- Left half of the housing round a drone's motor mount and speed controller. It comes off for service with the motor in place.
- Datum: arm axis, with x outward from the rotor axis, y left and z up. The halves meet at y = 0.
- Arm tube: 50 mm, entering from the inboard side.
- Threaded M4 points on the mount: (45, 31, 59.5), facing left, and (−12, 10, −34), a through thread.
- Cooling fins: tips at y = 53, x = −45 to 55, z = 27.5 to 51.7. Outside air must reach them; the motor's fan draws it upward.
- Magnet ring, turning: 140 mm across, underside at z = 78.
- Plugs reach from x = −72 to 77, within y = 27.
- Lamp cap at x = 100: 49 mm outside, with a 54.8 mm skirt to be trapped behind the wall.
- Rain, sun; 480 a year.

At 480 a year a mould pays, and ASA keeps its colour in sunlight. Every feature is drawn sideways, along y, so the mould needs no slides. The skin is 1.8 mm thick, with 1° of draft.

The shell is 213 mm long over its collar and 72 mm deep. Its top closes to 1 mm below the magnet ring at the joint and, because of the draft, to 2.2 mm at the flank, so the fan pulls most of its air through the pod and little through the gap there. A duct, 72 × 32 mm, leads outside air to within 1.5 mm of the fin tips. Two slots of 64 × 7 mm admit more for the motor.

Two M4 screws sit in wells that reach down to the mount, so tightening them does not bend the skin. The lower well is open at the bottom and drains. Half-holes at the joint make two 6 mm drains with the other shell.

The end opening is 50.6 mm: the lamp cap passes, its skirt does not. The joint face stands back 0.15 mm so that the halves always close.

The model, in CadQuery:

```python
"""Pod left."""

import math
import cadquery as cq


def sin(angle):
    return math.sin(math.radians(angle))


def cos(angle):
    return math.cos(math.radians(angle))


CLEAR = {3: 3.4, 4: 4.5, 5: 5.5, 6: 6.6, 8: 9}
TUBE_D = 50
DRAINS = [(-56, 0), (60, 0)]
LUG_W = 20
LUG_SCREW_Z = -34
TUNNEL_W = 57
TUNNEL_WALL = 2.5
RAIL_Y = (17, 31)
FIN_L = 22
FIN_Z = [28.6 + 5.5 * k for k in range(5)]
POD_SCREWS = [(45, RAIL_Y[1], 59.5), (-12, LUG_W / 2, LUG_SCREW_Z)]
RING_Z = (78, 138)
POD_X, POD_R, POD_NECK, POD_TIP, POD_BLEND = 14, 72, [(-108, 34), (-30, 49)], [(104, 30), (58, 55)], 40
POD_WALL, POD_DRAFT, POD_SEAM, POD_EDGE_R, POD_PLAY, POD_WELL_D = 1.8, 1, 0.15, 5, 0.6, 10.5
POD_TOP, POD_KEEL, POD_MOUTH_R = RING_Z[0] - 1, -45, 66  # the top closes up to the magnet ring, so that the bell's fan draws its air over the fins
POD_SIDE = [(POD_NECK[0][0], -33), (-72, POD_KEEL), (72, POD_KEEL), (POD_TIP[0][0], -35), (POD_TIP[0][0], 42), (76, POD_TOP), (-75, POD_TOP), (POD_NECK[0][0], 38)]  # heights
POD_BILGE, DRAIN_D = [(26, POD_KEEL), (POD_R + 6, -14)], 6
COLLAR_L, COLLAR_H = 16, 1
DUCT, DUCT_AT, DUCT_R, DUCT_WALL, DUCT_Y = (72, 32), (-3, FIN_Z[2]), 4, 2, TUNNEL_W / 2 + TUNNEL_WALL + FIN_L + 1.5  # leads outside air in between the fins
POD_INLETS, POD_INLET = [(DUCT_AT[0], z) for z in (13, 66)], (64, 7)  # more air for the stator


def outline(points, inset):
    """A closed polygon, inset from its sides."""
    wire = cq.Wire.makePolygon([cq.Vector(*point) for point in points], close=True)
    return wire.offset2D(-inset, "intersection")[0] if inset else wire


def beyond(origin, x_dir, normal):
    """A block that fills the space in front of a plane."""
    return cq.Workplane(cq.Plane(origin, x_dir, normal)).rect(600, 600).extrude(300)


def pod_plan(inset):
    """The pod's plan as a tall prism."""
    height = 2 * POD_TOP
    plan = (
        cq.Workplane("XY")
        .center(POD_X / 2, 0)
        .slot2D(POD_X + 2 * (POD_R - inset), 2 * (POD_R - inset))
        .extrude(height, both=True)
    )
    for side in (POD_NECK, POD_TIP):
        points = [(x, y, 0) for x, y in [*side, *[(x, -y) for x, y in side[::-1]]]]
        end = cq.Workplane("XY").add(outline(points, inset)).toPending().extrude(height, both=True)
        plan = plan.union(end)
    # the four hollow corners between the round middle and the ends
    return (
        plan.edges("|Z")
        .filter(lambda e: POD_X + 1 < abs(e.Center().x) < 100)
        .fillet(POD_BLEND + inset)
    )


def pod_body(inset):
    """The left half of the pod as a solid, inset from its skin."""
    depth = POD_R + 1
    root = outline([(x, 0, z) for x, z in POD_SIDE], inset)
    flank = outline([(x, depth, z) for x, z in POD_SIDE], inset + depth * math.tan(math.radians(POD_DRAFT)))
    (y0, z0), (y1, z1) = POD_BILGE
    up = cq.Vector(0, z0 - z1, y1 - y0).normalized()
    return (
        cq.Workplane(obj=cq.Solid.makeLoft([root, flank]))
        .intersect(pod_plan(inset))
        .cut(beyond(cq.Vector(0, y0, z0) + up * inset, (1, 0, 0), up * -1))
        .cut(beyond((0, POD_SEAM, 0), (1, 0, 0), (0, -1, 0)))
        # all but the seam and the smooth upright joints in the flank
        .edges()
        .filter(lambda e: e.Center().y > 1 and (abs(e.tangentAt(0.5).z) < 0.99 or abs(e.Center().x) > 100))
        .fillet(POD_EDGE_R - inset)
    )


def pod_skin(inset):
    """The same with the collar that stands proud round its neck."""
    collar_end = (POD_NECK[0][0] + COLLAR_L - inset, 0, 0)
    return (
        pod_body(inset - COLLAR_H)
        .cut(beyond(collar_end, (0, 0, 1), (cos(POD_DRAFT), sin(POD_DRAFT), 0)))
        .union(pod_body(inset))
    )


def pod_duct(wall):
    """The duct from the flank to the fins' tips: its bore, which runs on into the pod, or with a wall its outside."""
    section = cq.Sketch().rect(*[size + 2 * wall for size in DUCT]).vertices().fillet(DUCT_R + wall)
    return (
        cq.Workplane("XZ", origin=(DUCT_AT[0], POD_R + 1, DUCT_AT[1]))
        .placeSketch(section)
        .extrude(POD_R + 1 - DUCT_Y + (0 if wall else POD_WALL), taper=POD_DRAFT if wall else -POD_DRAFT)
    )


def pod_wells(wall):
    """The wells in which the two screws sit, down to the mount: their bores, or with a wall their outsides. The lower one is open to the keel, and drains."""
    wells = cq.Workplane("XY")
    width = POD_WELL_D + 2 * wall
    for x, y, z in POD_SCREWS:
        well = cq.Workplane("ZX", origin=(x, y + POD_WALL - wall, z))
        if z < 0:
            well = well.center(-POD_WELL_D, 0).slot2D(2 * POD_WELL_D + width, width)
        else:
            well = well.circle(width / 2)
        wells = wells.add(well.extrude(POD_R, taper=-POD_DRAFT))
    return wells


def make_pod_left():
    """Two shells close round the finished drive, and come off without touching the motor."""
    room = pod_skin(POD_WALL).cut(pod_wells(POD_WALL)).cut(pod_duct(DUCT_WALL))
    shell = pod_skin(0).cut(room).cut(pod_wells(0)).cut(pod_duct(0))

    # the notches for tube and lens, the mouth under the motor, two drains, the air inlets and the screw holes
    shell = shell.cut(cq.Workplane("YZ").circle((TUBE_D + POD_PLAY) / 2).extrude(2 * POD_R, both=True))
    shell = shell.cut(
        cq.Workplane("XY", origin=(0, 0, POD_TOP)).circle(POD_MOUTH_R).extrude(POD_EDGE_R, both=True)
    )
    shell = shell.cut(cq.Workplane("XY").pushPoints(DRAINS).circle(DRAIN_D / 2).extrude(-POD_R))
    shell = shell.cut(
        cq.Workplane("XZ", origin=(0, POD_R + 1, 0))
        .pushPoints(POD_INLETS)
        .slot2D(*POD_INLET)
        .extrude(POD_R / 4, taper=-POD_DRAFT)
    )
    for x, y, z in POD_SCREWS:
        shell = shell.cut(cq.Workplane("ZX", origin=(x, y, z)).circle(CLEAR[4] / 2).extrude(POD_WALL))
    return shell


result = make_pod_left()
```
